Please design the upper cover of a palm-size toy quadcopter; we need 200,000 a year. Heights are in mm from the floor.

- Lower cover: meets yours flat at 13.3.
- Motors: axes at radius 36, 90° apart; cans 6 across, front faces at 22.4, pulling up 0.1 N each. They need cooling air. A 3.5 mm hub turns above each.
- Circuit board: top at 13.9, with 9.2 rings round the motors, held by 1.2 × 4 screws from below, at radius 24.5 on the motor diagonals.
- Guard tang, from each motor axis: 5 to 6.7 out, 54° wide, from 19.9 down to 16.3. It brings 70 N·mm.
- Lower cover's catch: inner face 7.75 out, opening 5.3 wide, bar's underside at 14.75.
- Aerial: up to 24.7 near the middle. Blades sweep above 28.

It must look metallic and be light. Tools open straight; walls need 0.9 in styrenics, 0.7 in polyolefins.

The metallic look decides the material: ABS takes lacquer readily, so I mould it at 0.9 mm, the thinnest allowed, and paint it. The mould parts on the flat joint at 13.3 mm, with 1.5° of draft on the main walls.

A dome that rises to 27.2 mm covers the aerial and stays under the blades. Each arm ends in a pod with a collar. The collar's lid is 0.9 mm thick and takes the motor's pull, with an opening round the hub, 5.4 mm at its narrowest. Four ribs guide the can with 0.2 mm of play on the diameter, and a small ridge on each stands 0.1 mm into it to grip. Four windows per collar, shut off by the core, let air out.

A hood on the pod's outer side holds the guard's socket. Below it a tab reaches 8.25 mm from the axis, 0.5 mm past the catch's inner face, with a ramp underneath; there the mould's parting steps up to 13.75 mm, so that the ramp is no undercut. Four bosses, 2.5 mm across at the foot with 0.95 mm pilots, bear on the board.

The part in CadQuery (millimetres):

```python
"""Top shell."""

import math
import cadquery as cq

DIAGONAL = 72
ARMS = (45, 135, 225, 315)
SEAM = 13.3  # the shells meet here
TOP_WALL = 0.9
DRAFT = 1.5  # degrees
RIB_DRAFT = 1
SHUT_OFF_DRAFT = 3  # where steel shuts on steel
ROOT_FILLET = 0.25  # inside the pods; the roots of ribs and bosses are left sharp
CRUSH = 0.1  # each crush rib stands this far into its mate, so that a pair is tight by twice the moulding's tolerance
WAIST = 15.7  # from the middle to a side
SIDE_R = 26
ARM_END = 32.5  # the arms end inside the pods
SKIN_DRAFT = 1.5
DOME = dict(side=1, middle=13.9, arm=6.2, reach=24, fall=3.2, across=3.4, full=4.3)
BLEND = 1.2  # where an arm runs into its pod
POD_R = 6.2
SHOULDER = 19.9
COLLAR_R = 4.95
COLLAR_TOP = 23.3
OPENING_R = 2.8
POD_EDGE = 0.5
WINDOW_ANGLES = (66, 130, -66, -130)
WINDOW_W, WINDOW_TOP = 2.3, 22.1
HOOD_R, HOOD_TOP_R, HOOD_W = 7.65, 7.55, 8.2  # the pod swells outward, between two cheeks, round the guard's socket
CHEEK_ANGLE, CHEEK_INSET, CHEEK_FLARE, CHEEK_CORNER = 36.5, 0.5, 0.15, 0.3
UPPER_CHEEK = [(SEAM, 7, 1.3), (19, 6.8, 1.15), (20.5, 6.1, 1.1), (22.9, 6, 1), (COLLAR_TOP, 5.6, 0.85)]  # height, radius, width; it ends in an ear beside the guard
COLLAR_RIBS, COLLAR_RIB_END = (0, 98, 180, -98), 19.2  # they guide the motor, and grip it with a crush rib each
GRIP_L = 2.4
TAB_R, TAB_W, TAB_H = 8.25, 5.1, 1.3
RAMP_W, TAB_RAMP_H = 0.3, 0.45  # under the tab's edge and on the bar's
LOOP_TOP = 16
TANG_IN, TANG_OUT, TANG_ARC, TANG_L, TANG_DRAFT = 5, 6.7, 54, 3.6, 0.6  # the guard's tang goes down into a socket in the hood
TANG_FLARE = 0.15  # the socket's lead-in, and the tang's gusset
MOTOR_D = 6
MOTOR_FACE = COLLAR_TOP - TOP_WALL  # against the collar's lid, which takes the thrust
MOTOR_PLAY = 0.2  # on the diameter, in the collar's ribs
SCREW_CIRCLE_R = 24.5
BOSS_D, PILOT_D, PILOT_END_D = 2.5, 0.95, 0.65
BOARD_T = 0.6


def turn(angle):
    """A turn about the z axis."""
    return cq.Location((0, 0, 0), (0, 0, 1), angle)


PODS = [turn(angle) * cq.Location((DIAGONAL / 2, 0, 0)) for angle in ARMS]
SCREWS = [turn(angle) * cq.Location((SCREW_CIRCLE_R, 0, 0)) for angle in ARMS]


def placed(tool, places):
    """A copy of the tool at each place."""
    return cq.Workplane().newObject([tool.val().moved(place) for place in places])


def lean(height, angle=DRAFT):
    """How far a drafted wall leans over this height."""
    return abs(height) * math.tan(math.radians(angle))


def turned(profile, arc=360):
    """A profile of (radius, z), revolved about z, evenly to both sides of +x."""
    solid = cq.Workplane("XZ").polyline(profile).close().revolve(arc, (0, 0, 0), (0, 1, 0))
    return solid.rotate((0, 0, 0), (0, 0, 1), -arc / 2)


def block(x0, x1, width, z0, z1, taper=DRAFT):
    """A block astride the x axis that narrows from z0 to z1."""
    base = cq.Plane(((x0 + x1) / 2, 0, z0), (1, 0, 0), (0, 0, z1 - z0))
    return cq.Workplane(base).rect(x1 - x0, width).extrude(abs(z1 - z0), taper=taper)


def rib(profile, width, root):
    """An upright rib with a profile of (x, z). It is this wide at height root, and narrows toward its far end."""
    xs, zs = zip(*profile)
    tip = max(zs, key=lambda z: abs(z - root))
    solid = cq.Workplane("XZ").polyline(profile).close().extrude(width, both=True)
    return solid.intersect(block(min(xs) - 1, max(xs) + 1, width, root, tip, RIB_DRAFT))


def crush_rib(root, tip):
    """An upright ridge with its edge on the z axis, facing +x. It falls back at its tip, to lead its mate in."""
    sections = [
        cq.Wire.makePolygon([(-back, 0, z), (-0.35, 0.35 - back, z), (-0.35, back - 0.35, z)], close=True)
        for z, back in ((root, 0), (tip + math.copysign(0.6, root - tip), 0.02), (tip, 2.5 * CRUSH))
    ]
    return cq.Workplane(obj=cq.Solid.makeLoft(sections, True))


def tang_sector(grow):
    """The drafted sector that the tang fills, this much wider at each end."""
    apex = -grow / math.sin(math.radians(TANG_ARC / 2))
    corners = [(apex, 0), *[(9, side * lean(9 - apex, TANG_ARC / 2)) for side in (-1, 1)]]
    return cq.Workplane("XY", origin=(0, 0, SHOULDER)).polyline(corners).close().extrude(-TANG_L, taper=TANG_DRAFT)


def tang(press=0):
    """The socket of the guard's tang; with press, the tang."""
    inner, outer, tip, back = TANG_IN - press / 2, TANG_OUT + press / 2, SHOULDER - TANG_L, lean(TANG_L, TANG_DRAFT)
    profile = [(inner, SHOULDER), (inner + back, tip), (outer - back, tip), (outer, SHOULDER - 2 * TANG_FLARE), (outer + TANG_FLARE, SHOULDER)]
    return turned(profile, 90).intersect(tang_sector(press / 2))


def skin_section(form, wall, share):
    """A section of the body from the seam up to the crest of an arm; share runs from 0 at the waist to 1 in the pod."""
    centre, radius = cq.Vector(WAIST + SIDE_R, 0, 0), SIDE_R + wall
    angle = share * (math.pi / 4 + math.asin((ARM_END - centre.x / math.sqrt(2)) / radius))
    rim = centre + cq.Vector(-math.cos(angle), math.sin(angle), 0) * radius
    run = cq.Vector(1, 1, 0).normalized() * (ARM_END * share) - rim
    crown = lambda r: form["arm"] + (form["middle"] - form["arm"]) * math.exp(-(abs(r) / form["reach"]) ** form["fall"])
    points = [rim + cq.Vector(0, 0, SEAM)]
    for k in range(1, 17):
        p = rim + run * (k / 16) ** form["full"]
        from_crest, from_side = abs(p.x**2 - p.y**2) / (2 * p.Length + 1e-9), (p - centre).Length - radius
        out = from_crest / (from_crest + from_side)
        top = crown(p.Length) - wall * math.hypot(1, crown(p.Length + 0.5) - crown(p.Length - 0.5))
        height = top * (1 - out ** form["across"]) ** (1 / form["full"])
        points.append(p + run.normalized() * (lean(height, SKIN_DRAFT) * out) + cq.Vector(0, 0, SEAM + form["side"] * height))
    return cq.Edge.makeSpline(points, parameters=list(range(17)))


def skin(form, wall=0):
    """The dome as a solid; with a wall, the room inside it. Half an arm is lofted, then mirrored and patterned."""
    sections = [skin_section(form, wall, k / 20) for k in range(21)]
    loft = cq.Solid.makeLoft([cq.Wire.assembleEdges([section]) for section in sections])
    flank = next(face for face in loft.Faces() if face.geomType() == "BSPLINE")
    diagonal = cq.Vector(1, -1, 0)
    left, right = sections[-1], sections[-1].mirror(diagonal)
    foot = cq.Edge.makeLine(left.startPoint(), right.startPoint())
    end = cq.Face.makeFromWires(cq.Wire.assembleEdges([left, right, foot]))
    faces = [face.rotate((0, 0, 0), (0, 0, 1), 90 * k) for face in (flank, flank.mirror(diagonal), end) for k in range(4)]
    rim = [edge for face in faces for edge in face.Edges() if abs(edge.Center().z - SEAM) < 1e-4]
    floor = cq.Face.makeFromWires(cq.Wire.assembleEdges(rim))
    return cq.Workplane(obj=cq.Solid.makeSolid(cq.Shell.makeShell([*faces, floor])))


def blended(body, barrel):
    """The dome with a barrel on each arm, and a blend where they meet."""

    def meets(edge):
        centre = edge.Center()
        along = (abs(centre.x) + abs(centre.y)) / math.sqrt(2)  # from the middle, along the arm
        return centre.z > SEAM + 0.5 and DIAGONAL / 2 - POD_R - 0.5 < along < ARM_END - 0.05

    return body.union(placed(barrel, PODS)).edges("%BSPLINE").filter(meets).fillet(BLEND)


def cheeks(rows):
    """The two rounded ribs that flank a pod's latch and flare into the barrel."""
    sections = []
    for z, radius, width in rows:
        inner = lean(z - SEAM, RIB_DRAFT) - CHEEK_INSET
        section = cq.Wire.makePolygon(
            [(4, inner, z), (radius, inner, z), (radius, inner + width, z), (4, inner + width + CHEEK_FLARE * (radius - 4), z)],
            close=True,
        )
        sections.append(section.fillet2D(CHEEK_CORNER, [v for v in section.Vertices() if v.X > radius - 0.01]))
    left = cq.Solid.makeLoft(sections, True).rotate((0, 0, 0), (0, 0, 1), CHEEK_ANGLE)
    return cq.Workplane().newObject([left, left.mirror("XZ")])


def barrel():
    solid = turned([(0, SEAM), (POD_R, SEAM), (POD_R - lean(SHOULDER - SEAM), SHOULDER), (0, SHOULDER)])
    return solid.edges(">Z").fillet(POD_EDGE)


def upper_pod():
    """What a barrel carries: collar, hood, cheeks and latch tab."""
    collar = turned([(0, SEAM), (COLLAR_R + lean(SHOULDER - SEAM), SEAM), (COLLAR_R - lean(COLLAR_TOP - SHOULDER), COLLAR_TOP), (0, COLLAR_TOP)])
    hood = turned([(4, SEAM), (HOOD_R, SEAM), (HOOD_TOP_R, SHOULDER), (4, SHOULDER)], 90)
    tab = [(6, SEAM), (TAB_R - RAMP_W, SEAM), (TAB_R, SEAM + TAB_RAMP_H), (TAB_R - lean(TAB_H - TAB_RAMP_H), SEAM + TAB_H), (6, SEAM + TAB_H)]
    return (
        collar.edges(">Z").fillet(POD_EDGE)
        .union(hood.intersect(block(2, 9, HOOD_W, SEAM, COLLAR_TOP, RIB_DRAFT)))
        .union(cheeks(UPPER_CHEEK))
        .union(turned(tab, 90).intersect(block(5, 9, TAB_W, SEAM, LOOP_TOP)))
    )


def upper_pod_room():
    """The core of a pod: it leaves the motor's ribs and the walls of the guard's socket, and shuts off the windows and the socket's end."""
    ceiling, bore, collar, tip = SHOULDER - TOP_WALL, POD_R - TOP_WALL, COLLAR_R - TOP_WALL, SHOULDER - TANG_L
    guide = (MOTOR_D + MOTOR_PLAY) / 2
    room = turned([(0, SEAM), (bore, SEAM), (bore - lean(ceiling - SEAM), ceiling), (collar, ceiling), (collar - lean(MOTOR_FACE - ceiling), MOTOR_FACE), (0, MOTOR_FACE)])
    room = (
        room.edges("%CIRCLE")
        .filter(lambda edge: edge.Center().z > SEAM + 1 and abs(edge.radius() - collar) > 0.01)
        .fillet(ROOT_FILLET)
    )
    hood = turned([(4.5, SEAM), (HOOD_R - TOP_WALL, SEAM), (HOOD_TOP_R - TOP_WALL, SHOULDER), (4.5, SHOULDER)], 90)
    window = block(3.5, COLLAR_R + 0.15, WINDOW_W + 0.2, ceiling - 0.5, WINDOW_TOP, SHUT_OFF_DRAFT)
    guide_rib = rib([(guide, COLLAR_TOP), (guide, COLLAR_RIB_END + 0.7), (guide + 0.4, COLLAR_RIB_END), (collar + 0.5, COLLAR_RIB_END), (collar + 0.7, COLLAR_TOP)], TOP_WALL + 0.15, COLLAR_TOP)
    grip = crush_rib(COLLAR_TOP, MOTOR_FACE - GRIP_L).rotate((0, 0, 0), (0, 0, 1), 180).translate((MOTOR_D / 2 - CRUSH, 0, 0))
    ribs = [turn(angle) for angle in COLLAR_RIBS]
    socket = turned([(collar - 0.04, SHOULDER), (collar + 0.04, tip), (8, tip), (8, SHOULDER)], 120)
    return (
        room.union(hood.intersect(block(2, 9, HOOD_W - 2 * TOP_WALL, SEAM, tip, RIB_DRAFT)))
        .union(placed(window, [turn(angle) for angle in WINDOW_ANGLES]))
        .cut(placed(guide_rib, ribs))
        .cut(placed(grip, ribs))
        .cut(socket.intersect(tang_sector(TOP_WALL)))
    )


def upper_pod_holes():
    """The opening round the hub and the guard's socket."""
    opening = turned([(0, MOTOR_FACE), (OPENING_R - 0.1, MOTOR_FACE), (OPENING_R - 0.05, COLLAR_TOP - 0.2), (OPENING_R + 0.1, COLLAR_TOP), (0, COLLAR_TOP)])
    return opening.union(tang())


def top_outside():
    return blended(skin(DOME), barrel()).union(placed(upper_pod(), PODS)).cut(placed(upper_pod_holes(), PODS))


def top_inside():
    """The room under the dome, with four screw bosses that bear on the board and are cored up to the wall."""
    foot, top = SEAM + BOARD_T, SEAM + DOME["middle"]
    boss = turned([(BOSS_D / 2, foot), (BOSS_D / 2 + lean(top - foot, RIB_DRAFT), top), (PILOT_END_D / 2, top), (PILOT_D / 2, foot + 0.2), (PILOT_D / 2 + 0.15, foot)])
    return skin(DOME, TOP_WALL).cut(placed(boss, SCREWS)).union(placed(upper_pod_room(), PODS))


result = top_outside().cut(top_inside())
```
